- Turns with a regulator's knob, holds the brush over its track, and leads 24 A to a fixed contact strip.
- Datum: shaft axis and the shoulder of an insulating hub, on which this part lies; x towards the brush.
- Hub: neck 22 mm across through this part; three M4 screws 17.5 mm out, at 0, 120 and 240 degrees.
- Brush holder: brass tube 28 x 8 mm, long side along x, centred at x = 72, to be soldered in level with the top.
- Brush braid: ends in an M3 ring terminal on top, near the holder.
- Contact strip: rubs on the underside between radius 29 and 40.5, all the way round.
- End stop: a fixed 16 mm rubber post, 79.8 mm out. It must halt this part 17.5 degrees from the post at each end of travel, against 6 N m.
- Fixed instruments: corners at radius 89.
- Fixed current transformer, level with this part: round, its nearest side at radius 88.6.
- One per set, 400 a year.

A strip that rubs all round wants a disc, and a brush 72 mm out wants an arm; one flat plate gives both. Brass C260 conducts, solders and makes a good rubbing face. It is laser cut, 4 mm thick, which also gives the braid's M3 screw its thread.

The disc is 84 mm across, so the strip's path out to 40.5 mm stays on it. Screws and braid terminal lie inside or outside that path, and the ring is unbroken.

The arm's width follows from the stop: 79.8 x sin 17.5° = 24 mm, less 8 mm of rubber, leaves 16 mm each side, so 32 mm. Its tip is cut to radius 86 and passes the instruments with 3 mm to spare, and the current transformer with 2.6 mm.

The holder's slot is 0.2 mm larger than the tube for solder, and runs out through the tip. That leaves two prongs 11.9 mm wide. The stop's 80 N bends one by about 15 MPa, even without the holder's help.

The model, in CadQuery:

```python
"""Carrier."""

import math
import cadquery as cq

CLEAR = {3: 3.4, 4: 4.5, 5: 5.5, 8: 9, 10: 11}  # clearance holes
HUB_NECK = 22
HUB_SCREW_R = 17.5
CARRIER_D, CARRIER_W, CARRIER_R, CARRIER_T = 84, 32, 86, 4  # the arm swings inside the meters' corners
TRACK_R = 72
HOLDER = (28, 8, 30)
BRAID_AT = (52, 11)


def polar(radius, angle):
    return radius * math.cos(math.radians(angle)), radius * math.sin(math.radians(angle))


HUB_SCREWS = [polar(HUB_SCREW_R, a) for a in (0, 120, 240)]
CARRIER_TAPS = {3: [BRAID_AT]}

arm_x = math.sqrt(CARRIER_R**2 - (CARRIER_W / 2) ** 2)
arm = (
    cq.Workplane("XY")
    .moveTo(0, -CARRIER_W / 2)
    .lineTo(arm_x, -CARRIER_W / 2)
    .threePointArc((CARRIER_R, 0), (arm_x, CARRIER_W / 2))
    .lineTo(0, CARRIER_W / 2)
    .close()
    .extrude(CARRIER_T)
)

piece = (
    cq.Workplane("XY")
    .circle(CARRIER_D / 2)  # the take-off strip runs under this disc
    .extrude(CARRIER_T)
    .union(arm)
    .edges("|Z")
    .filter(lambda e: abs(abs(e.Center().y) - CARRIER_W / 2) < 0.01)
    .fillet(4)
)

piece = (
    piece.faces(">Z")
    .workplane(origin=(0, 0, 0))
    .hole(HUB_NECK + 0.3)
    .pushPoints(HUB_SCREWS)
    .hole(CLEAR[4])
    .pushPoints([(TRACK_R, 0)])
    .rect(HOLDER[0] + 0.2, HOLDER[1] + 0.2)
    .cutThruAll()
)

for d, places in CARRIER_TAPS.items():
    piece = piece.faces(">Z").workplane(origin=(0, 0, 0)).pushPoints(places).hole(d)

result = piece
```
